A crank arm on a seeder's needle shaft swings between two end stops. Each stop must be finely adjustable, because it decides where the needles pick up or drop their seed.

What it has to fit:
- One M5 screw into a tapped 6 mm plate. With the arm at its nominal end position, the screw's axis is 43 mm from the shaft's, measured along the arm, and 11 mm off the arm's flank.
- The arm covers heights 8 to 23 mm above the plate.
- A bought polyurethane sleeve takes the blow: 22 mm outside, 15.5 mm bore, 13 mm long. It must not creep off.

What it has to do:
- Shift the end of the swing by at least 3.5° either way, with one hex key and a hand.
- Hold against 3.8 N m on the shaft.

We need 40 a year, two per machine.

A round stop on an off-centre screw gives fine adjustment with nothing but that screw. The hole is 3 mm off centre. Turned a quarter either way from nominal, the stop moves its sleeve 3 mm towards or away from the arm, and 3 mm at 43 mm is 4°.

The body is 16 mm in diameter, so the 15.5 mm sleeve grips it by stretch. A rim of 19 mm, 1.5 mm thick, keeps the sleeve on at the free end; the plate does so at the other. A small chamfer at the plate end helps the sleeve on. At 15 mm long, the body puts the sleeve's top at 13.5 mm, so the arm meets it over 5.5 mm. The rim stands 1.5 mm back from the sleeve's face.

The steady load is at most 3.8 N m / 0.040 m = 95 N, light for 6061 aluminium even where only 2.25 mm of wall is left beside the 5.5 mm hole. It is turned and parted from bar, then drilled in a jig.

CAD program (CadQuery, mm):

```python
"""Eccentric stop. Turned on its screw, it shifts an end of the swing by 4 degrees either way; its rim keeps the buffer on."""

import cadquery as cq

CLEAR = {3: 3.4, 4: 4.5, 5: 5.5, 6: 6.6}
STOP_D = 16
STOP_L = 15
STOP_OFFSET = 3
STOP_RIM_D = 19
STOP_RIM_T = 1.5

rim = (
    cq.Workplane("XY")
    .workplane(offset=STOP_L - STOP_RIM_T)
    .circle(STOP_RIM_D / 2)
    .extrude(STOP_RIM_T)
)

result = (
    cq.Workplane("XY")
    .circle(STOP_D / 2)
    .extrude(STOP_L)
    .faces("<Z")
    .edges()
    .chamfer(0.5)
    .union(rim)
    .faces(">Z")
    .workplane(origin=(STOP_OFFSET, 0, STOP_L))
    .hole(CLEAR[5])
)
```
